- Belt pulley on the input shaft of a robot's wrist-bend gear. It turns at 0.8 of the motor's speed.
- Datum: the end of a 13 mm seal sleeve on the shaft. The pulley stands on it and clamps it. Beyond it the 10 mm shaft goes on for 8.8 mm, with a 3 × 3 × 8 mm key and an M4 thread in its end.
- The sleeve's end lies in a 19 mm hole, 2.5 mm below the face of the gear's housing.
- Belt: 3GT, 6 mm wide, from 4.75 to 10.75 mm above the datum. The motor's 24-tooth pulley has a flange on the far side only.
- A cover lies 13.1 mm above the datum. The end screw and its 14 mm washer must fit under it too.
- 1.3 N·m at peak, 4,600 rpm, both ways. 400 a year.

24 teeth at 0.8 of the speed gives 30, and an outside of 27.9 mm. The difficulty is the height: pulley, washer and screw share 13.1 mm, and the pulley has to start below the housing's face.

So it gets a narrow hub, 16 mm across and 3.5 mm long, which goes down into the 19 mm hole and presses on the sleeve. The flange above it then clears the housing by 1 mm. It is on this side because the motor's pulley guards the other edge of the belt.

The teeth are 7.5 mm wide, and the whole pulley is 12 mm long. A recess in the top, 14.6 mm across and 3 mm deep, takes the washer and a low-headed screw, so nothing stands higher than the teeth. That leaves 1.1 mm to the cover.

Under the recess the bore is 9 mm long, 0.2 mm more than the shaft's seat, so the screw really clamps. The blank is turned from 7075, then the teeth are milled and hard-anodised.

The model, in CadQuery:

```python
"""J5 input pulley. z = 0 is the foot of the teeth; the brief's datum, the end of the seal sleeve, is at z = -4.5."""

import math
import cadquery as cq

# A pulley for a 3GT belt. Its teeth run from z = 0 to width; the flange lies under them.
teeth, pitch = 30, 3
pitch_d = teeth * pitch / math.pi
outside = round(pitch_d - 0.76, 2)
width = 7.5
flange = 1
flange_d = round(outside + 4)
depth, bottom, tip, flare = 1.14, 0.85, 0.25, 12  # depth, bottom radius, tip radius, flare of a flank

shaft = 10
key = (3, 8)
END_WASHER = (14, 0.8)  # outside, thickness
PULLEY_HUB = (16, 3.5)  # of the small keyed pulleys
WASHER_SINK = 3


def polar(r, degrees):
    return r * math.cos(math.radians(degrees)), r * math.sin(math.radians(degrees))


def toothed():
    """A pulley's outline: for each groove a rounded tip, the bottom and the next tip, with flared flanks between them."""
    centre, flank = cq.Vector(outside / 2 - depth + bottom, 0), cq.Vector(*polar(1, flare))
    foot = centre + cq.Vector(*polar(bottom + tip, flare + 90))
    along = foot.dot(flank)
    corner = foot + flank * (math.sqrt(along**2 + (outside / 2 - tip) ** 2 - foot.Length**2) - along)

    # One side of a groove, from its bottom to the land of the tooth
    start, end = flare - 90, 180 / teeth
    side = [centre + cq.Vector(*polar(bottom, flare + 90))]
    side += [corner + cq.Vector(*polar(tip, a)) for a in (start, (start + end) / 2, end)]
    groove = [(p.x, -p.y) for p in reversed(side)]
    groove += [(outside / 2 - depth, 0)]
    groove += [(p.x, p.y) for p in side]

    outline = cq.Workplane("XY")
    for k in range(teeth):
        c, s = polar(1, 360 * k / teeth)
        p = [(x * c - y * s, x * s + y * c) for x, y in groove]
        outline = outline.lineTo(*p[0]) if k else outline.moveTo(*p[0])
        outline = (
            outline.threePointArc(p[1], p[2])
            .lineTo(*p[3])
            .threePointArc(p[4], p[5])
            .lineTo(*p[6])
            .threePointArc(p[7], p[8])
        )
    return outline.close()


hub_d, hub = PULLEY_HUB
keyway_reach = shaft / 2 + 0.4 * key[0] + 0.1
keyway = cq.Workplane("XY").box(keyway_reach, key[0], 100, centered=(False, True, True))

result = (
    toothed()
    .extrude(width)
    .union(cq.Workplane("XY").circle(flange_d / 2).extrude(-flange))
    .union(cq.Workplane("XY", origin=(0, 0, -flange)).circle(hub_d / 2).extrude(-hub))
    # The end screw lies sunk
    .faces(">Z")
    .workplane(origin=(0, 0, 0))
    .cboreHole(shaft, END_WASHER[0] + 0.6, WASHER_SINK)
    .faces("<Z")
    .edges()
    .chamfer(0.3)
    .cut(keyway)
)
```
